On top of a turning disc in a cat toy, this part holds a laser module of 6.5 x 14 mm and 2.5 g so that its beam leans 6° toward the axis, true within half a degree after aiming. From the disc's top face on the axis, in mm, the module's foot is centred at (8.5, 0, 4), with a plain barrel for its first 8 mm, and its leads run from the foot to pads on the disc at y = 9. A spindle end stands 1.25 proud of the disc, 5.4 across with a flat 2.2 from its centre and a pilot for an ST2.2 x 6.5 screw; the disc, 1.2 thick, turns loosely on it, has a 1.7 hole at x = -5.5, and needs 2 N mm to turn. Overhead, a sleeve with a 24 mm bore begins at z = 13.2, and 60,000 arms are needed a year.

The seat has to hold the module without tilt, yet let it be turned while it is aimed. Its bore is 6.8 mm, and four crush ribs inside stand 0.08 mm under the module's diameter. They give way as it goes in, and the gap between them takes the glue afterwards. The seat grips all 8 mm of plain barrel and ends below the sleeve, into which only the module reaches.

It is moulded in ABS and drawn along the laser's axis, so the seat is formed by one straight core. The walls of hub and arm therefore lean by 7°, more than the cant, to come free.

A seat with a flat, 1.6 mm deep, fits over the spindle end, and one screw through the 3 mm high hub clamps arm and disc down. The disc's hole is round, so a 1.5 mm peg on the arm drives it: 2 N mm at 5.5 mm is under 0.4 N. A notch under the module lets the leads out toward their pads.

The part in OpenSCAD (millimetres):

```openscad
// Laser arm. It leaves its mould along the laser's axis, so its outer walls lean by more than the cant; the shallow key seat is stripped off its core.

$fn = 96;

DRAFT = 1;  // degrees
FINE_DRAFT = 0.6;  // on the bore of the laser's seat
CLEAR_D = 2.6;
LEAD_IN = 0.3;
SPINDLE_END_D = 5.4;
SPINDLE_FLAT = 2.2;
SPINDLE_KEY = 1.6;
SLIP_PLAY = 0.2;
DISC_T = 1.2;
DISC_PEG_R = 5.5;
DISC_PEG_D = 1.5;
LASER_D = 6.5;
LASER_OFFSET = 8.5;
LASER_CANT = 6;
LASER_SEAT = 4;
// the seat holds all of the module's barrel below its focus cap; the play takes the glue
LASER_GRIP = 8;
LASER_PLAY = 0.3;
BARREL_WALL = 1.1;
// four straight ribs in the seat give way to the module and leave it no tilt
CRUSH_RIB = 0.6;
CRUSH_GRIP = 0.08;
ARM_T = 1.4;
ARM_HUB_D = 8.4;
ARM_HUB = 3;

eps = 0.01;
down = [180, 0, 0];

// A round post or hole of diameter d at its start; it narrows by the draft, or widens if that is negative.
// It can run on past its start and its end, at the same slope.
module post(d, length, draft = 0, before = 0, after = 0) {
    translate([0, 0, -before])
        cylinder(h = before + length + after,
                 d1 = d + 2 * before * tan(draft),
                 d2 = d - 2 * (length + after) * tan(draft));
}

module spindle_end(play = 0) {
    difference() {
        circle(d = SPINDLE_END_D + 2 * play);
        translate([SPINDLE_FLAT + play, -3]) square([3, 6]);
    }
}

// on the arm
module laser_place() {
    translate([LASER_OFFSET, 0, LASER_SEAT]) rotate([0, -LASER_CANT, 0]) children();
}

// The seat's core, which leaves the crush ribs and a lead-in above them, and a way for the leads below.
module laser_bore() {
    difference() {
        post(LASER_D + LASER_PLAY, LASER_GRIP + LEAD_IN, -FINE_DRAFT);
        for (a = [45 : 90 : 315])
            rotate([0, 0, a])
                translate([(LASER_D - CRUSH_GRIP) / 2, -CRUSH_RIB / 2, -eps])
                    cube([BARREL_WALL, CRUSH_RIB, LASER_GRIP + LEAD_IN + 2 * eps]);
    }
    translate([0, 0, LASER_GRIP - 0.1])
        post(LASER_D - 2 * CRUSH_GRIP, LEAD_IN + 0.1, -50, after = eps);
    rotate(down) post(LASER_D - 1.7, 1.5 * LASER_SEAT, -DRAFT, before = eps);
}

// The way out for the laser's leads.
module lead_notch() {
    width = 3.2;
    height = 2.2;
    lean = tan(LASER_CANT + DRAFT);
    low = width / 2 + eps * lean;
    high = width / 2 - height * lean;
    translate([LASER_OFFSET + 0.2, LASER_D, 0])
        rotate([90, 0, 0])
            linear_extrude(LASER_D)
                polygon([[-low, -eps], [low, -eps], [high, height], [-high, height]]);
}

module barrel() {
    intersection() {
        laser_place()
            translate([0, 0, LASER_GRIP + LEAD_IN])
                rotate(down)
                    post(LASER_D + LASER_PLAY + 2 * BARREL_WALL, LASER_GRIP + 2 * LASER_SEAT, -DRAFT);
        translate([0, -LASER_D, 0]) cube([3 * LASER_D, 2 * LASER_D, 2 * LASER_GRIP]);
    }
}

difference() {
    union() {
        barrel();
        hull()
            for (x = [-1, 1] * (DISC_PEG_R - 0.5))
                translate([x, 0, 0]) post(5, ARM_T, LASER_CANT + DRAFT);
        post(ARM_HUB_D, ARM_HUB, LASER_CANT + DRAFT);
        // drives the disc
        translate([-DISC_PEG_R, 0, 0])
            rotate(down) post(DISC_PEG_D, DISC_T - 0.1, LASER_CANT + DRAFT, before = eps);
    }
    translate([0, 0, -eps]) linear_extrude(SPINDLE_KEY + eps) spindle_end(SLIP_PLAY / 2);
    translate([0, 0, ARM_HUB])
        rotate(down) post(CLEAR_D, ARM_HUB, -LASER_CANT - DRAFT, before = eps, after = eps);
    laser_place() laser_bore();
    lead_notch();
}
```
